We need the right-hand body cover for one half of a driverless street washer, 60 a year. Measured out from the vehicle's middle plane, ahead of its steering axis and up from the ground, it closes the body's side at 468 out and hangs on two brackets glued behind its face, 450 and 715 ahead and 1,160 up. Two sill brackets take M6 screws at 515 out, 580 up, 460 and 825 ahead.

It carries a 100 mm dome lidar at 669 out, 477 ahead, 1,264 up, looking down and tilted 14° outward; a 112 × 34 flasher facing forward at 622 out, 1,325 up; and a 22 mm stop button, 21 high, at 825 ahead, 1,174 up, which passers-by must not catch on. These fittings weigh about 1 kg. Stay within 800 out, 200 to 1,200 ahead and 540 to 1,420 up. It lives in sun, rain and spray.

The panel has to close a body side, hold a lidar well outboard and survive weather. At 60 a year I vacuum form it from ASA, which stands sunlight, with a 4 mm wall.

The lidar's pod is drawn out of the shoulder in the same skin, so there is no joint above the sensor to leak. It reaches 708 out, 240 from the rim, so the sheet is stretched before forming. The pod's floor is the lidar's seat: its 14° tilt aims the sensor and also lets the panel off the tool. The pod is 128 wide for the 100 mm foot, and its front face takes the flasher. Outward the foot stands about 10 past the pod's end, but its cable hole and two screws lie on the flat floor.

The main face is crowned to a 2,100 mm radius, because a flat skin of this size would drum. Outer edges are rounded to 16 or more, the lip of the stop button's well to 11.

The stop button sits in a well 18 deep with a flat floor about 52 mm across and sloping sides. A hand gets in, yet only 3 mm of the button stands out. All holes are drilled after forming.

CAD program (CadQuery, mm):

```python
"""Right side panel, made as the mirror image of the left one.

The left one's facets are placed with x out, -y ahead and z up, from the vehicle's middle plane, steering axis and ground.
The finished piece lies with its rim on z = 0, x ahead, y up and z out; its origin is 468 out, 555 ahead and 950 up.
"""

import math
import cadquery as cq

AXLE_Y = -555
SIDES = (1, -1)
UP = (0, 0, 1)
LEFT = (1, 0, 0)
BACK = (0, 1, 0)
WALL = 4
FLANK_X = 468
SIDE_X = 612
WAIST_Y = -235
BODY_BOTTOM = 558
RIDGE_Y = -540
DRAFT = 0.055
STOP_WELL_D, STOP_WELL_DEPTH, STOP_WELL_ROUND = 54, 18, 7
POD_Y, POD_W, POD_X, POD_TOP, POD_BOTTOM, POD_TILT = -477, 128, 708, 1366, 1274, 14


def flat(a, b, c, inside):
    """A flat facet through three corners, facing away from a point inside."""
    a, b, c = cq.Vector(a), cq.Vector(b), cq.Vector(c)
    normal = (b - a).cross(c - a)
    return cq.Plane(a, None, -normal if normal.dot(cq.Vector(inside) - a) > 0 else normal), None


def facing(at, normal):
    return cq.Plane(at, None, normal), None


def crown(at, normal, radius, across=LEFT):
    """A facet that is curved in the direction across."""
    return cq.Plane(at, across, normal), radius


def spot(facet, near, sunk=0):
    """The place on a facet nearest to a point, z pointing out of the shell and y upward."""
    plane, radius = facet
    p = plane.toLocalCoords(cq.Vector(near))
    turn = math.atan2(p.x, p.z + radius) if radius else 0
    at = cq.Vector(radius * math.sin(turn), p.y, radius * (math.cos(turn) - 1)) if radius else cq.Vector(p.x, p.y, 0)
    normal = plane.xDir * math.sin(turn) + plane.zDir * math.cos(turn)
    level = cq.Vector(UP).cross(normal)
    return cq.Location(cq.Plane(plane.toWorldCoords(at) - normal * sunk, level, normal))


def hewn(facets, inset, centre, size):
    """The block that is left inside the facets, each moved in by inset."""
    block = cq.Workplane(origin=centre).box(*size)
    for plane, radius in facets:
        if radius:
            axis = cq.Plane(plane.origin - plane.zDir * radius, -plane.zDir, plane.yDir)
            block = block.intersect(cq.Workplane(axis).cylinder(3000, radius - inset))
        else:
            block = block.cut(cq.Workplane(plane).workplane(offset=-inset).rect(6000, 6000).extrude(3000))
    return block


def rounded(core, radius):
    """The core grown by radius, so that all its edges are round."""
    hollow = core.solids().val().shell(None, radius)
    skin = max(hollow.Shells(), key=lambda s: s.Area())
    return cq.Workplane(obj=cq.Solid.makeSolid(skin))


SIDE_ROUND, IN_SIDE = 16, (480, -600, 900)
SIDE_RIM = cq.Plane((FLANK_X, AXLE_Y, 950), BACK, LEFT)
SIDE_FACE = crown((SIDE_X, -470, 950), LEFT, 2100, BACK)
SIDE_PEAK, SIDE_TOE, SIDE_TOE_OUT = (FLANK_X, RIDGE_Y, 1376), (FLANK_X, -1110, 644), (520, -1078, 625)
SHOULDER = flat(SIDE_PEAK, (FLANK_X, -960, 1342), (582, -861, 1242), IN_SIDE)
WAIST_SHOULDER = flat(SIDE_PEAK, (FLANK_X, -255, 1328), (604, -320, 1232), IN_SIDE)
SILL = facing((480, AXLE_Y, BODY_BOTTOM), (0.53, 0, -0.85))
SIDE_FACETS = [SIDE_FACE, SHOULDER, WAIST_SHOULDER, SILL,
               flat(SIDE_TOE, (FLANK_X, -990, 1320), SIDE_TOE_OUT, IN_SIDE),
               flat(SIDE_TOE, (FLANK_X, -1078, BODY_BOTTOM), SIDE_TOE_OUT, IN_SIDE),
               flat((FLANK_X, WAIST_Y, 600), (FLANK_X, -246, 1300), (604, -290, 950), IN_SIDE),
               flat((FLANK_X, -240, 575), (604, -284, 690), (596, -390, 626), IN_SIDE)]
STOP_SEAT = spot(SIDE_FACE, (590, -825, 1174), STOP_WELL_DEPTH)
LOCK_YS = (-825, -460)
LOCK_SEATS = [spot(SILL, (515, y, 580)) for y in LOCK_YS]
POD_ROUND, POD_CORNER, POD_BLEND = 16, 30, 11
POD_END = facing((POD_X, 0, 0), LEFT)
POD_ROOF = facing((FLANK_X, POD_Y, POD_TOP), (0.02, 0.1, 1))
POD_FLOOR = facing((POD_X, POD_Y, POD_BOTTOM), (math.sin(math.radians(POD_TILT)), 0, -math.cos(math.radians(POD_TILT))))
POD_FRONT = facing((POD_X, POD_Y - POD_W / 2, 0), (0.1, -1, 0))
POD_FACETS = [POD_END, POD_ROOF, POD_FLOOR, POD_FRONT, facing((POD_X, POD_Y + POD_W / 2, 0), (DRAFT, 1, 0))]
DOME_SEAT = spot(POD_FLOOR, (669, POD_Y, 1264))
DOME_BOLTS = 43
AMBER_PITCH = 98
AMBER_SEAT = spot(POD_FRONT, (622, -550, 1325))
AMBER_BOLTS = [cq.Location((s * AMBER_PITCH / 2, 0, 0)) for s in SIDES]

side_core = hewn(SIDE_FACETS, SIDE_ROUND, (550, -700, 950), (300, 1200, 1200))
pod_core = (
    hewn(POD_FACETS, POD_ROUND, (600, POD_Y, 1320), (300, 300, 300))
    .edges("|Z and >X")
    .fillet(POD_CORNER - POD_ROUND)
)

# The face of the tool, on which the skin lies evenly.
side = rounded(side_core, SIDE_ROUND - WALL)
pod = rounded(pod_core, POD_ROUND - WALL)


def at_joint(edge):
    """Whether an edge runs where the pod meets the side."""
    middle = cq.Vertex.makeVertex(*edge.positionAt(0.5).toTuple())
    return all(middle.distance(body.val()) < 0.01 for body in (side, pod))


floor = STOP_WELL_D / 2 + WALL * math.tan(math.pi / 8)
well = cq.Solid.makeCone(floor, floor + 30, 30).moved(STOP_SEAT * cq.Location((0, 0, -WALL)))  # well of the stop button
side_inside = (
    side.union(pod)
    .edges().filter(at_joint).fillet(POD_BLEND + WALL)
    .cut(well)
    .faces("%CONE").edges("not %LINE").fillet(STOP_WELL_ROUND)
)

# A vacuum-formed shell in the plane of its rim: the body less its tool, drilled and routed.
piece = (
    rounded(side_inside, WALL)
    .cut(cq.Workplane(SIDE_RIM).rect(3000, 3000).extrude(-1000))
    .cut(side_inside)
)

holes = [(STOP_SEAT, 22.5), *((s, 6.6) for s in LOCK_SEATS),
         (DOME_SEAT, 20), *((DOME_SEAT * cq.Location((s * DOME_BOLTS, 0, 0)), 4.5) for s in SIDES),
         (AMBER_SEAT, 8), *((AMBER_SEAT * p, 4.5) for p in AMBER_BOLTS)]
for place, d in holes:
    piece = piece.cut(cq.Solid.makeCylinder(d / 2, WALL + 6, cq.Vector(0, 0, -WALL - 3)).moved(place))

result = cq.Workplane(obj=piece.solids().val().moved(cq.Location(SIDE_RIM).inverse)).mirror("YZ")
```
